Steel pins and axles in a toy excavator need something on each end to stop them sliding out. The wire is 2 mm thick, chamfered at its ends, and knurled there up to 2.15 mm. The stop bears against plywood with a 2.2 mm hole and has to turn against it without scraping. On the axles it sits between the chassis wall and a wheel hub, which are 4.5 mm apart. A child pushes it on by hand and may pull it off again; side loads are a few newtons. One machine uses 14, so 280,000 are needed a year.

Children push these on and pull them off, so the ring must stretch over the knurl and spring back. HDPE does that, and it slides well on wood. At 280,000 a year, moulding in a many-cavity tool is the natural process.

The bore is 1.98 mm. On plain wire that is 1% tight; over the 2.15 mm knurl the ring stretches by 0.17 mm, and the ridges bite. A 0.3 mm chamfer at one end of the bore leads the wire in.

An outside diameter of 5 mm gives a shoulder well beyond the 2.2 mm hole. The length of 3 mm leaves 1.5 mm in the 4.5 mm space on the axles, for running play and to keep off the hub. The outside has 1° of draft, and its outer end is rounded by 0.8 mm for fingers.

The part in CadQuery (millimetres):

```python
"""Collar."""

import math
import cadquery as cq

PIN_CHAMFER = 0.3
GRIP_BORE = 1.98            # collars and hubs: 1% tight, and gripped by a knurl
COLLAR_D, COLLAR_L, COLLAR_ROUND = 5, 3, 0.8
DRAFT = 1


def lean(height):
    return height * math.tan(math.radians(DRAFT))


length = COLLAR_L

bore = GRIP_BORE / 2
ring = (
    cq.Workplane("XZ")
    .polyline([
        (bore + PIN_CHAMFER, 0),
        (COLLAR_D / 2, 0),
        (COLLAR_D / 2 - lean(length), length),
        (bore, length),
        (bore, PIN_CHAMFER),
    ])
    .close()
    .revolve(360, (0, 0), (0, 1))
    .faces(">Z")
    .edges(cq.selectors.RadiusNthSelector(-1))
    .fillet(COLLAR_ROUND)
)

result = ring
```
